Close the service opening in the right flank of a robot's column, flush and coolant-tight. Datum: x forward from the turning axis, y left, z above the floor.

Opening: arcs joined by tangents, (x, z, radius) = (20, 400, 70.5), (112, 303, 58 hollow), (49, 265, 12), (−45, 265, 12), (−27, 345, 34).

The flank runs smoothly through level ellipses (z: centre x, half length, half width):
222: 0, 110, 110
255: 0, 110, 109.6
290: 5, 110, 109
330: 11, 128, 108.6
370: 17, 170, 108.6
410: 21, 215, 108
450: 22, 232, 105
492: 23, 230, 97

A ledge 8 mm under the flank carries a 6 mm foam seal, to be squeezed to 4. Only three M5 bosses fit: (36, 450) with its face at y −90, (37, 290) and (−43, 299) at −85. Each screw needs a foam ring, 1 mm thick when squeezed. Screw heads stay below the flank. 1,200 a year.

Three screws up to 170 mm apart must keep a seal squeezed all round. A plastic lid would bow between them. I cast the cover in A356, about thirty times as stiff as plastic at the same thickness.

The outside continues the flank, and the edge, which is drafted, stands 0.3 to 0.8 mm inside the opening. The wall is 4 mm, which leaves exactly the 4 mm that the seal should have above its ledge.

Three bosses reach down to the column's faces, so metal sets the squeeze. Each is faced, drilled 5.5 mm and recessed 9.5 mm across, 1 mm deep, for its foam ring. The screw heads seat 5 mm out from those faces, at the bottom of 10 mm wells, and stay under the surface.

The metal enters through a 22 mm pad on the inside, so the painted face shows no gate. Only the bosses and that pad are machined.

The model, in CadQuery:

```python
"""Column cover."""

import math
import cadquery as cq

CLEAR = {5: 5.5}
GASKET = 1
DOME = [(222, 0, 110, 110), (255, 0, 110, 109.6), (290, 5, 110, 109), (330, 11, 128, 108.6), (370, 17, 170, 108.6),
        (410, 21, 215, 108), (450, 22, 232, 105), (492, 23, 230, 97)]  # height, centre, half length, half width
HATCH = [(20, 400, 70.5), (112, 303, -58), (49, 265, 12), (-45, 265, 12), (-27, 345, 34)]
HATCH_SCREWS, HATCH_GRIP = {(36, 450): -90, (37, 290): -85, (-43, 299): -85}, 5  # each with the face of its boss; their heads lie so much further out
HATCH_WALL = 4


def polar(r, degrees, centre=(0, 0)):
    return centre[0] + r * math.cos(math.radians(degrees)), centre[1] + r * math.sin(math.radians(degrees))


def grown(circles, by):
    return [(u, v, r + by) for u, v, r in circles]


def bearings_on(circles):
    """For each circle of an outline: the bearing at which its arc starts, and the arc's sweep."""
    normal = [math.degrees(math.atan2(b[1] - a[1], b[0] - a[0]) - math.acos((a[2] - b[2]) / math.dist(a[:2], b[:2])))
              for a, b in zip(circles, circles[1:] + circles[:1])]
    return [(c, start, (end - start) % 360 if c[2] > 0 else -((start - end) % 360)) for c, start, end in zip(circles, normal[-1:] + normal, normal)]


def arcs(circles):
    """Start, middle and end of the arc that an outline takes from each of its circles, anticlockwise."""
    turns = min(bearings_on(circles), bearings_on(circles[::-1]), key=lambda t: round(sum(abs(sweep) for _, _, sweep in t)))
    return [[polar(r, start + sweep * f, (u, v)) for f in (0, 0.5, 1)] for (u, v, r), start, sweep in turns]


def outline(circles, at):
    turns = arcs(circles)
    wire = cq.Workplane("XZ", origin=(0, at, 0)).moveTo(*turns[0][0]).threePointArc(*turns[0][1:])
    for start, middle, end in turns[1:]:
        wire = wire.lineTo(*start).threePointArc(middle, end)
    return wire.close().val()


def drafted(circles, start, end, degrees=2):
    """An outline that is full size at start and leans in toward end."""
    small = grown(circles, -abs(end - start) * math.tan(math.radians(degrees)))
    return cq.Workplane(obj=cq.Solid.makeLoft([outline(circles, start), outline(small, end)], True))


def dome(inset=0.0):
    """The column's flanks: round at the base, flatter toward the shoulder."""
    sections = [cq.Wire.makeEllipse(a - inset, b - inset, cq.Vector(x, 0, z), cq.Vector(0, 0, 1), cq.Vector(-1, 0, 0))
                for z, x, a, b in DOME]
    return cq.Workplane(obj=cq.Solid.makeLoft(sections))


def boss(d, start, end, centre, end_d):
    x, z = centre
    return cq.Workplane(obj=cq.Solid.makeCone(d / 2, end_d / 2, start - end, cq.Vector(x, start, z), cq.Vector(0, -1, 0)))


def disc(d, start, depth, centre):
    """A cylinder that runs outward (-y) from start."""
    x, z = centre
    return cq.Workplane("XZ", origin=(x, start, z)).circle(d / 2).extrude(depth)


BOSS_GASKET, SPRUE_PAD, SPRUE_PAD_D, SPRUE_PAD_FACE = 9.5, (10, 355), 22, -102  # it is poured through a pad on its inside


def hatch_plan(inset=0.7):
    return drafted(grown(HATCH, -inset + 0.5), -82, -118, 1.2)


def hatch_blank():
    hollow = dome(HATCH_WALL).cut(boss(SPRUE_PAD_D, SPRUE_PAD_FACE + 1.5, -107, SPRUE_PAD, SPRUE_PAD_D + 8))
    for p, face in HATCH_SCREWS.items():
        hollow = hollow.cut(boss(14, face + 1.5, -116, p, 16.5))
    return dome().intersect(hatch_plan()).cut(hollow)


piece = hatch_blank().cut(disc(SPRUE_PAD_D + 6, SPRUE_PAD_FACE, -2, SPRUE_PAD))
for p, face in HATCH_SCREWS.items():
    piece = (
        piece
        .cut(disc(15, face, -2, p))  # face of the boss
        .cut(disc(BOSS_GASKET, face, GASKET, p))
        .cut(disc(CLEAR[5], face, HATCH_GRIP + 0.5, p))
        .cut(disc(10, face - HATCH_GRIP, 20, p))  # room for the screw's head
    )

result = piece
```
